In a robot's elbow, a pinion turns the hollow forearm spindle through this gear. Datum: rear face of the spindle bearing's inner ring; distances run rearward in mm.

- Pinion: axis crosses the spindle's at 90°, 36 from the datum; 10 teeth, module 1.5, 20°, shift +0.6, tip radius 9.4, teeth cut 0.04 thin for play; toothed from radius 75.5 to 90.5 about the spindle. Ratio 10.3:1.
- Spindle: 80 nose, ending at 3.5, with twelve M5 threads on a 70 circle.
- A shim of about 0.5, 86 outside, lies on the datum face and sets the mesh.
- A cable tube, 60.09 outside, is pressed in from behind and ends at 10. Keep 57 clear.
- Screw heads between radius 63 and 73 reach to 13. The gear enters through a 184 bore.
- 110 N m rated, 260 peak, both ways, in grease.
- The shop can't grind or lap teeth.
- 1,000 a year.

The ratio gives 103 teeth. At 260 N m they carry 260 / 0.083 = 3.1 kN, so I choose 16MnCr5, case-hardened. The blank is turned and the teeth are milled before hardening, then barrel-polished. The mesh has 0.08 mm of play for what the quench moves. Bores and seat are ground afterwards, true to the teeth.

The teeth fill radius 76 to 90 and are 2.75 deep, with 0.75 root radii. At 180 outside, the gear passes the 184 bore. Its web, about 8 thick, slopes from the rim to a 94 hub and clears the screw heads by about 2. The toothed side is dished to clear the pinion's end.

A recess centres the gear on the 80 nose but leaves 0.5 at its floor. The twelve screws therefore clamp through the shim, even a thinner one. At about 6.6 kN each and a friction of 0.12, they hold some 390 N m. A 60 bore takes the tube against a 57 shoulder.

The model, in CadQuery:

```python
"""J4 ring gear.

Stations x run forward along the spindle, with the brief's datum at x = 254.
In the solid, z = 0 lies on the tooth tips and z runs rearward, so the datum is at z = -29.15.
"""

import math
import cadquery as cq

SHIM = 0.5
PRESSURE = math.radians(20)
FACE_MODULE, FACE_SHIFT, SHAFT_TEETH = 1.5, 0.6, 10
FACE_TIP, FACE_ROOT, FACE_FILLET, CROWN = 6.85, 9.6, 0.75, 0.01  # tooth tips and roots from the pinion's axis; root radius; relief at the teeth's ends
FACE_LEAD = 0.0013  # the flanks are eased outward by the slope that a pinion takes at rated torque
J4_RING = (103, 76, 90)
FACE_BACKLASH = 0.04
TUBE_D = 60
PASSAGE = 57
BARREL_FRONT = 270
J4_PINION_X = 218
J4_SLANT = 40

CLEAR = {3: 3.4, 4: 4.5, 5: 5.5, 6: 6.6, 8: 9, 10: 11, 12: 13.5, 16: 18, 20: 22}


def broken(points):
    """A polygon whose corners with a third number are chamfered by it."""
    out = []
    for k, p in enumerate(points):
        if len(p) == 2:
            out.append(p)
            continue
        for q in (points[k - 1], points[(k + 1) % len(points)]):
            out.append(tuple(p[i] + (q[i] - p[i]) * p[2] / math.dist(p[:2], q[:2]) for i in (0, 1)))
    return out


def turned(profile):
    """Revolves a section (radius, height, chamfer) about z."""
    return cq.Workplane("XZ").polyline(broken(profile)).close().revolve(360, (0, 0, 0), (0, 1, 0))


def involute(angle):
    return math.tan(angle) - angle


def half_tooth(module, teeth, shift, radius, thin):
    """Half the angle that a tooth fills at a radius."""
    pitch = module * teeth / 2
    return (module * (math.pi / 2 + 2 * shift * math.tan(PRESSURE)) - thin) / (2 * pitch) + involute(PRESSURE) - involute(math.acos(min(pitch * math.cos(PRESSURE) / radius, 1)))


def tip_radius(module, teeth, shift=0):
    return module * (teeth / 2 + 1 + shift)


def swept_width(teeth, radius, depth):
    """Half of what a full pinion tooth sweeps out of a face gear as the two roll, at a radius and so far from the pinion's axis."""
    widths = []
    for k in range(-60, 61):
        across = k / 60 * math.sqrt(tip_radius(FACE_MODULE, SHAFT_TEETH, FACE_SHIFT) ** 2 - depth**2)
        turn = (math.atan2(across, depth) - half_tooth(FACE_MODULE, SHAFT_TEETH, FACE_SHIFT, math.hypot(across, depth), 0)) * SHAFT_TEETH / teeth
        widths.append((across - radius * math.sin(turn)) / math.cos(turn))
    return max(widths)


def face_gap(teeth, inner, outer):
    """A tooth gap at five radii, as (radius, half width at the tips, half width at the root)."""
    rows, low = [], FACE_ROOT - FACE_FILLET
    for k in range(5):
        radius = inner - 0.2 + k * (outer - inner + 0.3) / 4
        top, deep = (swept_width(teeth, radius, depth) + FACE_BACKLASH / 2 + FACE_LEAD * (radius - inner) + CROWN * (k / 2 - 1) ** 2 for depth in (FACE_TIP, low))
        rows.append((radius, top, top + (deep - top) * (FACE_ROOT - FACE_TIP) / (low - FACE_TIP)))
    return rows


def face_teeth(teeth, inner, outer):
    """The gaps of a face gear whose tips lie on z = 0."""
    sections, depth = [], FACE_ROOT - FACE_TIP
    for radius, top, root in face_gap(teeth, inner, outer):
        mouth = top + 0.1 * (top - root) / depth
        corners = [(mouth, 0.1), (-mouth, 0.1), (-root, -depth), (root, -depth)]
        section = cq.Wire.makePolygon([cq.Vector(radius, y, z) for y, z in corners], close=True)
        sections.append(section.fillet2D(FACE_FILLET, [v for v in section.Vertices() if v.Z < 0]))
    gap = cq.Solid.makeLoft(sections)
    return cq.Workplane("XY").polarArray(0, 0, 360, teeth).eachpoint(lambda place: gap.moved(place))


J4_RING_TIPS = J4_PINION_X + FACE_TIP
J4_RING_SEAT_X = BARREL_FRONT - 16 - SHIM
J4_RING_BLANK = [(r, J4_RING_TIPS - x, *c) for r, x, *c in [(J4_RING[1], J4_RING_TIPS), (J4_RING[2], J4_RING_TIPS), (J4_RING[2], 235, 0.5), (47, 241), (47, J4_RING_SEAT_X, 0.5), (40, J4_RING_SEAT_X, 0.3), (40, 250),
                                                            (PASSAGE / 2, 250), (PASSAGE / 2, 244), (TUBE_D / 2, 244), (TUBE_D / 2, 234, 0.5), (44, 234), (J4_RING[1], 228.5)]]

ring = turned(J4_RING_BLANK).cut(face_teeth(*J4_RING))
ring = (
    ring.copyWorkplane(cq.Workplane("XY", origin=(0, 0, J4_RING_TIPS - 234)))
    .polarArray(35, -J4_SLANT, 360, 12)
    .hole(CLEAR[5])
)

result = ring
```
